Two hinges in a blimp's tail drive need the same pin. One hinge steers, the other beats the tail, up to once a second for two hours at a time.

From the middle of the hinge outward, on both sides alike:

- a ball bearing with a 3.00 mm bore, 2.5 mm wide, its middle at 8.15 mm;
- a fork's ear in sintered nylon, from 10.2 to 13.0 mm, bored to 3.00 mm.

The bearings sit in the moving or the fixed half, depending on the hinge. With a servo stalled against its stop, one bearing can load the pin with 100 N across its axis. Along the axis there is next to no force, but the pin must not wander out.

Crews must be able to take the hinge apart in a hall by hand, without pressing or hammering on the small bearings. The air is dry, and oil would soil the white fabric round it. Sixty pins a year.

Worst bending lies between a bearing and its ear. From the bearing's middle to the ear's middle is 3.45 mm, so the moment is 345 N·mm. A 2.99 mm pin has a section modulus of 2.62 mm³, which gives 132 MPa. Stainless steel 303 yields at about 240 MPa, turns freely, and needs no oil against rust.

- The diameter is ground to 2.99 mm. That is 0.01 mm under the bearing's bore, so the pin slides in by hand and still has no shake to speak of.
- An E-clip at each end holds it, rather than a head or a press fit, so it comes out to either side.
- The grooves are 2.3 mm in diameter and 0.7 mm wide. They start at 13.25 mm from the middle, 0.25 mm outside the ears. They lie beyond the bent length and do not weaken it.
- The pin is 30 mm long, which leaves a land of 1 mm outside each groove. Ends are chamfered 0.3 mm to find the bearings.

The part in build123d (millimetres):

```python
"""Hinge pin."""

from build123d import *

BEVEL = 0.3
PIN_D = 3
PIN_PLAY = 0.01
EAR_OUT = 13
END_PLAY = 0.25
CLIP_GROOVE = 2.3
GROOVE_WIDE = 0.7
PIN_END = 15


def turned(*profile):
    """A profile of (radius, z), revolved about z."""
    with BuildPart() as part:
        with BuildSketch(Plane.XZ):
            Polygon(*profile, align=None)
        revolve(axis=Axis.Z)
    return part.part


CLIP_Z = EAR_OUT + END_PLAY

r, groove = (PIN_D - PIN_PLAY) / 2, CLIP_GROOVE / 2
half = [(r, CLIP_Z), (groove, CLIP_Z), (groove, CLIP_Z + GROOVE_WIDE), (r, CLIP_Z + GROOVE_WIDE), (r, PIN_END - BEVEL), (r - BEVEL, PIN_END), (0, PIN_END)]

result = turned(*((x, -z) for x, z in half[::-1]), *half)
```
